A roller on a pool robot turns on a fixed axle and must not wander sideways. A collar fills the gap between its turning wheel and the fixed side cover.

- Axle: 8 mm, stationary
- Wheel hub: end face 189.5 mm from the robot's middle, a ring from 8.6 to 13.3 mm diameter, turning at 53 rpm
- Cover socket: end face at 196 mm, 14.6 mm across
- Leave about 0.5 mm of play for the wheel
- Side thrust: 20 N when the robot turns on the spot
- Wet, with sand and pool chemicals
- Slides on by hand during assembly
- 80,000 a year

The gap is 6.5 mm and the wheel wants 0.5 mm of play, so the collar is 6 mm long. The wheel's hub rubs on it over about 80 mm²; 20 N then gives 0.25 MPa, which wet acetal bears easily.

It is injection moulded in a plain two-plate mould. The shape is a shallow cup with a 2.2 mm floor toward the wheel and a hub round the axle, since a solid disc would sink as it cooled.

The 8.2 mm bore slides on freely. The hub is 14.6 mm across, to match the cover's socket, and alone sets the length: the outer skirt stops 0.2 mm short. That skirt is 30 mm across, a width no load asks for.

The model, in build123d:

```python
"""Axle collar."""

import math
from build123d import *

ARCH_X = 195
AXLE_D = 8
WHEEL_X1 = 189.5


def outline(corners, inset=0):
    """A closed wire through corners (x, y, radius), moved in by inset."""
    points = [Vector(x, y) for x, y, _ in corners]
    hand = math.copysign(1, sum(a.cross(b).Z for a, b in zip(points, points[1:] + points[:1])))
    turns = []
    for k, p in enumerate(points):
        u, v = (p - points[k - 1]).normalized(), (points[(k + 1) % len(points)] - p).normalized()
        inward = Vector(-u.Y - v.Y, u.X + v.X).normalized() * hand
        half = math.radians(u.get_angle(v)) / 2
        convex = math.copysign(1, u.cross(v).Z * hand)
        p, r = p + inward * (inset / math.cos(half)), max(corners[k][2] - convex * inset, 0.3) if corners[k][2] else 0
        turns.append((p - u * r * math.tan(half), p + inward * convex * r * (1 / math.cos(half) - 1), p + v * r * math.tan(half), r))
    edges = []
    for (a, m, b, r), following in zip(turns, turns[1:] + turns[:1]):
        if r:
            edges.append(Edge.make_three_point_arc(a, m, b))
        if (following[0] - b).length > 1e-4:
            edges.append(Edge.make_line(b, following[0]))
    return Wire(edges)


def section_of(profile):
    """A half section (radius, z) for revolving about z."""
    with BuildSketch(Plane.XZ) as sketch:
        add(Face(outline([(*p, 0)[:3] for p in profile])))
    return sketch.sketch


def revolved(profile):
    with BuildPart() as part:
        revolve(section_of(profile), axis=Axis.Z)
    return part.part


z0, z1, bore = WHEEL_X1 + 0.5, ARCH_X + 1, AXLE_D / 2 + 0.1

result = revolved([(bore, z0), (14.9, z0, 0.8), (15, z1 - 0.2), (13, z1 - 0.2), (12.9, z0 + 2.2), (bore + 3.3, z0 + 2.2), (bore + 3.2, z1), (bore, z1)])
```
